- Job: join the two uprights of a steel column, take the pull of a heavy gate's hinge bracket, and hold a plate of electrical units.
- Datum: the tie's middle, on the column's centre plane.
- Uprights: box tube, inner faces 118 either side. The bracket is 60 × 60 × 4 box tube, welded on centrally and flush with the uprights' rear faces.
- Electrical plate: 4 mm steel, 34 kg on two ties, its back 40 ahead of the uprights' rear faces. M4 screws at 85 either side, 15 up and down.
- One unit's screw may stand out behind the plate, 38 to one side and 15.5 up.
- Load: 1.5 kN level in any direction and 0.5 kN down, at a hinge 218 behind the tie's rear face and 68 above the tie's middle. The upper tie's bracket also carries the patient's winch, whose rope pulls up with 1.33 kN on the centre plane, about 54 behind that face.
- 120 a year.

The level force, taken sideways 238 mm from the tie's axis, is the worst case: 357 N m enters at mid length, and half goes to each upright. A closed section suits that, because the downward load also twists the tie.

I use 40 × 60 × 4 box tube in S235, sawn to 236 mm and welded between the uprights. The 60 mm height matches the bracket, and the 40 mm depth brings the front face to the plate. Bending about the upright axis gives 179 N m over 8,100 mm³, or 22 MPa. In the upright plane the level force, 68 mm up, adds 1.5 kN × 68 mm / 2 = 51 N m, and on the upper tie the winch adds 1.33 kN × 236 mm / 4 = 78 N m: together 129 N m over 10,300 mm³, or 13 MPa. That makes 35 MPa of the steel's 235, so the welds and not the tube deserve the attention.

The front wall has four M4 threads, drilled in a jig, and a plain 6 mm hole that gives the unit's screw tip room. Both ties have that hole, so they can't be mixed up. Each is welded in with the hole above its middle: turned end for end, the threads would still fit, but the screw's tip would meet the wall.

The model, in CadQuery:

```python
"""Column tie."""

import cadquery as cq

SIDES = (1, -1)
SHEET = 2  # steel covers
BEAM = (60, 140, 4, 8)
BAR = (60, 60, 4, 8)
TIE_BAR = (40, 60, 4, 8)
COLUMN_HALF = 180
UPRIGHT_Y = COLUMN_HALF - SHEET - BEAM[0] / 2
UPRIGHT_IN = UPRIGHT_Y - BEAM[0] / 2
UNITS = {
    "Drive supply": ((124, 225, 75), [(-38, 766)]),
}
EAR = (12, 2)  # mounting ears of the units
HINGE_H = 66
GATE_BUSH = (30, 38, 2)
GATE_ZS = (700, 1392)
BRACKET_ZS = [z - HINGE_H - GATE_BUSH[2] for z in GATE_ZS]


def corners(u, v, middle=(0, 0)):
    return [(middle[0] + a * u, middle[1] + b * v) for a in SIDES for b in SIDES]


def box_tube(section, length):
    w, h, wall, r = section
    outer = cq.Workplane("XY").box(w, length, h).edges("|Y").fillet(r)
    inner = cq.Workplane("XY").box(w - 2 * wall, length, h - 2 * wall).edges("|Y").fillet(r - wall)
    return outer.cut(inner)


def holes(points, d):
    """Cutters for holes through the wall at -X."""
    return cq.Workplane("YZ").pushPoints(points).circle(d / 2).extrude(-BAR[0])


TIE_SCREWS = corners(85, 15)


def unit_ears(name):
    """Across and up from a unit's middle."""
    height = UNITS[name][0][1]
    return [(0, s * (height + EAR[0]) / 2) for s in SIDES]


def unit_screws(name):
    return [(y + u, z + v) for y, z in UNITS[name][1] for u, v in unit_ears(name)]


y, z = unit_screws("Drive supply")[-1]

result = (
    box_tube(TIE_BAR, 2 * UPRIGHT_IN)
    .cut(holes(TIE_SCREWS, 4))
    .cut(holes([(y, z - BRACKET_ZS[0])], 6))  # room for this screw's tip
)
```
